This is the pressure tube of a small air cylinder, 1,500 a year, at up to 8 bar. It fills the 119 mm between a front cover (z = 0) and a rear plate. The cover has a 21 mm bore, 13 mm deep, with a 5 mm wide bearing at its bottom, four M5 screws on a 26 mm square, and in its rear face a 3 x 1 mm O-ring at x 13.2, y 5.5. The plate has a 22 mm bore, four M4 screws on the same square, a 2.5 mm dowel at x 13.2, y -5.5, and air holes at x ±13.2, y 5.5, each with a 3 x 1 mm O-ring round its mouth: plus feeds the front chamber, minus the rear. A 16 mm piston's faces travel between z = 10 and 74, overrun included, and its front lip stays at least 1.5 mm behind its front face. A soft ring, 15 mm across, fills z = 1 to 13. From z = 84.5 a turning shaft, 18.4 mm across, carries an O-ring at z = 117 that seals in a 20 mm bore. Type 8 switches need slots on three sides.

The slots, the long air duct and four screw cores run the full length, so I extrude a 38 mm square profile in 6063-T6, saw it, bore it and anodise it. A 20.96 mm spigot centres the cover and a 21.96 mm pilot the plate. The spigot is 7.9 mm long, which leaves the bearing's outer ring 0.1 mm of end play, and an 18.5 x 1.5 mm O-ring in its groove seals it in the cover.

The front chamber's air enters through a cross drilling at z = 6. Round it the bore is relieved to 17 mm, which lets air past the soft ring and lets the piston's lips go in without touching the hole's edge. The relief tapers out at z = 10, ahead of the lip's furthest point. The rear chamber's drilling is at z = 114, just in front of the shaft's O-ring, and a 7 mm long duct from the plate meets it. Both drillings start at the tube's sides, where a pressed-in 2.5 mm ball shuts each one. The O-ring in the cover's face shuts the front end of the long duct.

A stepped channel runs along the top. Under its groove the 20 mm bore leaves 1.2 mm of wall, with a hoop stress of about 0.8 x 10 / 1.2 = 7 MPa.

The part in CadQuery (millimetres):

```python
"""Barrel."""

import cadquery as cq

BORE = 16
COVER_L = 21
BARREL_L = 119
PLATE_L = 11
EDGE = 0.3  # broken edges and lead-ins
PLAY = 0.04  # off the shaft of a sliding fit
FLOAT = 0.1  # end play of a trapped ring, so that the faces round it meet first
PITCHES = {2.5: 0.45, 3: 0.5, 4: 0.7, 5: 0.8, 12: 1}  # metric coarse; M12 is fine
SMALL_BEARING = (12, 21, 5)  # 6801
BEARING_W = SMALL_BEARING[2]
BARREL_PLUG = 2.5
PLUG_TIGHT = 0.07
DOWEL_D, DOWEL_HOLE_DEPTH = 2.5, 3.8
SIDE, CORNER, SCREW_PITCH, SECTION_R = 38, 4.5, 26, 0.3
CHANNEL = [(16, 3.5), (12, 7)]
CHANNEL_GROOVE = (3, 7.8)
SLOT_MOUTH, SLOT_LIP, SLOT_W, SLOT_DEPTH = 5.3, 1.5, 6.5, 4.6  # T-slot for type 8 cylinder switches
CORNERS = [(x * SCREW_PITCH / 2, y * SCREW_PITCH / 2) for x, y in ((1, 1), (-1, 1), (-1, -1), (1, -1))]
DUCT_D, DUCT_X, DUCT_Y = 3, 13.2, 5.5  # long duct at +x, short duct at -x
CROSS_FRONT, CROSS_REAR = 6, BARREL_L - 5  # cross drillings in the barrel
SHORT_DUCT_L = 7
RELIEVED_BORE = 17  # round the front cross drilling, so that the piston's lips go in clear of it
FRONT_BEARING_AT = 8
SPIGOT_D = SMALL_BEARING[1]
SPIGOT_L = COVER_L - FRONT_BEARING_AT - BEARING_W - FLOAT
SPIGOT_RING_AT = -3.6
SPIGOT_GROOVE, RING_SLOT = 18.6, 2
MOUNT = 5
MOUNT_HEAD_L = 16
MOUNT_SHANK = 14
MOUNT_SINK = 9
MOUNT_SUNK = 0.3
BARREL_SCREW, BARREL_SCREW_L, BARREL_SINK = 4, 16, (7.5, 4.5)
PLATE_DOWEL = (DUCT_X, -DUCT_Y)  # clocks the plate
PLATE_BORE, BARREL_PILOT_L = 22, 2.5  # the barrel's pilot centres the plate, and with it the turning shaft's bearing
CENTRING_BORE = 20
CENTRING_BORE_AT = 103


def core_of(size):
    return size - PITCHES[size]


def rounded_bar(x, y, width, height, radius):
    """A bar as long as the barrel, with rounded corners."""
    return (
        cq.Workplane("XY")
        .box(width, height, BARREL_L, centered=(True, True, False))
        .edges("|Z")
        .fillet(radius)
        .translate((x, y, 0))
    )


COVER_SINK = (MOUNT_SINK, MOUNT_HEAD_L + MOUNT_SUNK)
BARREL_END = BARREL_L + BARREL_PILOT_L
BARREL_MOUTH = [(18.5, -SPIGOT_L), (18.5, 0.6 - SPIGOT_L),
                (RELIEVED_BORE + 0.4, 0.6 - SPIGOT_L), (RELIEVED_BORE, 0.8 - SPIGOT_L),
                (RELIEVED_BORE, CROSS_FRONT + 2), (BORE, CROSS_FRONT + 4)]
BARREL_REAR = [(BORE, CENTRING_BORE_AT - COVER_L - 1), (CENTRING_BORE, CENTRING_BORE_AT - COVER_L),
               (CENTRING_BORE, BARREL_END - 0.7), (CENTRING_BORE + 0.6, BARREL_END)]
MOUNT_TAPPED = MOUNT_SHANK - (COVER_L - COVER_SINK[1]) + 1.7
BARREL_TAPPED = BARREL_SCREW_L - (PLATE_L - BARREL_SINK[1]) + 1.5
CROSS_DEPTH = 15

barrel = (
    cq.Workplane("XY")
    .rect(SIDE, SIDE)
    .extrude(BARREL_L)
    .edges("|Z")
    .chamfer(CORNER)
    .faces("|Z")
    .edges()
    .chamfer(EDGE)
)

# the top channel and the three slots
for width, depth in CHANNEL + [CHANNEL_GROOVE]:
    barrel = barrel.cut(rounded_bar(0, SIDE / 2, width, 2 * depth, SECTION_R))
slot = rounded_bar(SIDE / 2, 0, 2 * (SLOT_DEPTH - SLOT_LIP), SLOT_MOUTH, SECTION_R).union(
    rounded_bar(SIDE / 2 - (SLOT_LIP + SLOT_DEPTH) / 2, 0, SLOT_DEPTH - SLOT_LIP, SLOT_W, 2 * SECTION_R)
)
for angle in (180, 270, 360):
    barrel = barrel.cut(slot.rotate((0, 0, 0), (0, 0, 1), angle))

# spigot with its ring groove, and pilot
spigot = cq.Workplane("XY").circle((SPIGOT_D - PLAY) / 2).extrude(-SPIGOT_L).faces("<Z").chamfer(EDGE)
pilot = (
    cq.Workplane("XY", origin=(0, 0, BARREL_L))
    .circle((PLATE_BORE - PLAY) / 2)
    .extrude(BARREL_PILOT_L)
    .faces(">Z")
    .chamfer(EDGE)
)
ring_groove = (
    cq.Workplane("XY", origin=(0, 0, SPIGOT_RING_AT - RING_SLOT / 2))
    .circle(SPIGOT_D / 2)
    .circle(SPIGOT_GROOVE / 2)
    .extrude(RING_SLOT)
)
barrel = barrel.union(spigot).union(pilot).cut(ring_groove)

# stepped bore
bore = (
    cq.Workplane("XZ")
    .polyline([(0, -SPIGOT_L), *[(d / 2, z) for d, z in BARREL_MOUTH + BARREL_REAR], (0, BARREL_END)])
    .close()
    .revolve(360, (0, 0), (0, 1))
)
barrel = barrel.cut(bore)

front = cq.Workplane("YX")
rear = cq.Workplane("XY", origin=(0, 0, BARREL_L))
right = cq.Workplane("YZ", origin=(SIDE / 2, 0, 0))
left = cq.Workplane("ZY", origin=(-SIDE / 2, 0, 0))

result = (
    barrel
    .copyWorkplane(front).pushPoints(CORNERS).hole(core_of(BARREL_SCREW), BARREL_L)
    .copyWorkplane(front).pushPoints(CORNERS).hole(MOUNT, MOUNT_TAPPED)
    .copyWorkplane(front).pushPoints(CORNERS).hole(core_of(MOUNT), MOUNT_TAPPED + 2 * PITCHES[MOUNT])
    .copyWorkplane(rear).pushPoints(CORNERS).hole(BARREL_SCREW, BARREL_TAPPED)
    .copyWorkplane(rear).pushPoints([PLATE_DOWEL]).hole(DOWEL_D, DOWEL_HOLE_DEPTH)
    .copyWorkplane(rear).pushPoints([(DUCT_X, DUCT_Y)]).hole(DUCT_D, BARREL_L)
    .copyWorkplane(rear).pushPoints([(-DUCT_X, DUCT_Y)]).hole(DUCT_D, SHORT_DUCT_L)
    .copyWorkplane(right).pushPoints([(DUCT_Y, CROSS_FRONT)]).hole(BARREL_PLUG - PLUG_TIGHT, CROSS_DEPTH)
    .copyWorkplane(left).pushPoints([(CROSS_REAR, DUCT_Y)]).hole(BARREL_PLUG - PLUG_TIGHT, CROSS_DEPTH)
)
```
